Close the blind end of a small pneumatic cylinder, from which the piston stack must still come out for service. Depths are from the body's rear face: the hole is 14 mm wide to 3.3, narrows from 13.8 to 13 mm over the next 0.7 and then stays 13 mm to 11.5, where the 12 mm bore begins; a circlip groove lies from 1.0 to 2.1, and the near edge of a 1.8 mm air drilling is at 9.1. An 11 x 1 O-ring seals it against 1.2 MPa of oil-free air, which pushes outward with 159 N; the piston never touches it, and the yearly need is 3,000.

No rod passes here, so the cover is a plain plug, turned from 6061-T6 bar and anodised.

It is 5.2 mm long and sits against the circlip, so its inner face lies 7.3 mm deep, 1.8 mm short of the air drilling. The circlip takes the 159 N, and removing it frees the plug.

The spigot is 12.92 mm for a slip fit in the 13 mm bore. Its O-ring groove is 11.4 mm across: the 0.8 mm left for a 1 mm cord squeezes it by a fifth.

Something must also stop the plug going in too far. A 13.8 mm flange, 1.15 mm thick, runs into a cone with the same slope as the narrowing of the hole, and the two meet there. The seal's lead-in thus serves as the stop, and the mouth can stay only 3.3 mm deep.

The part in FreeCAD (millimetres):

```python
"""Rear cover. Its outer face lies on z = 0, 2.1 mm inside the body's rear face, and z runs on into the bore."""

import FreeCAD as App
import Part
from FreeCAD import Vector

PLAY = 0.05  # end play between the cone and the hole's lead-in
COATED_PLAY = 0.08  # off the spigot, with room for the hard anodising
LEAD = 0.3
BODY_L = 70
MOUTH_D = 14
REAR_MOUTH = 3.3
RELIEF_D = 13
SEAL_LEAD_R, SEAL_LEAD_L = 0.4, 0.7  # 30 degree lead-in for the seals
RING_GROOVE_W = 1.1
REAR_RING = 1
REAR_COVER_X = BODY_L - REAR_RING - RING_GROOVE_W
REAR_SPIGOT_D = RELIEF_D - COATED_PLAY
COVER_FLANGE_D = MOUTH_D - 0.2
REAR_COVER_L, REAR_FLANGE = 5.2, REAR_COVER_X - (BODY_L - REAR_MOUTH) - PLAY  # its cone stops in the O-ring's lead-in
REAR_CONE_L = (COVER_FLANGE_D - REAR_SPIGOT_D) / 2 * SEAL_LEAD_L / SEAL_LEAD_R
ORING_CORD = 1
ORING_GROOVE_W = 1.4
REAR_GROOVE_D = RELIEF_D - 2 * 0.8 * ORING_CORD  # the O-rings are squeezed by a fifth
REAR_ORING = 3.2


def half_section(*points):
    """The outline (radius, z) of a round piece."""
    corners = [Vector(r, 0, z) for r, z in points]
    return Part.Face(Part.makePolygon(corners + corners[:1]))


flange, spigot, groove = COVER_FLANGE_D / 2, REAR_SPIGOT_D / 2, REAR_GROOVE_D / 2
groove_start, groove_end = REAR_ORING - ORING_GROOVE_W / 2, REAR_ORING + ORING_GROOVE_W / 2
outline = half_section((0, 0), (flange, 0), (flange, REAR_FLANGE), (spigot, REAR_FLANGE + REAR_CONE_L),
                       (spigot, groove_start), (groove, groove_start), (groove, groove_end), (spigot, groove_end),
                       (spigot, REAR_COVER_L - LEAD), (spigot - LEAD, REAR_COVER_L), (0, REAR_COVER_L))
cover = outline.revolve(Vector(0, 0, 0), Vector(0, 0, 1), 360)

result = cover
Part.show(result)
```
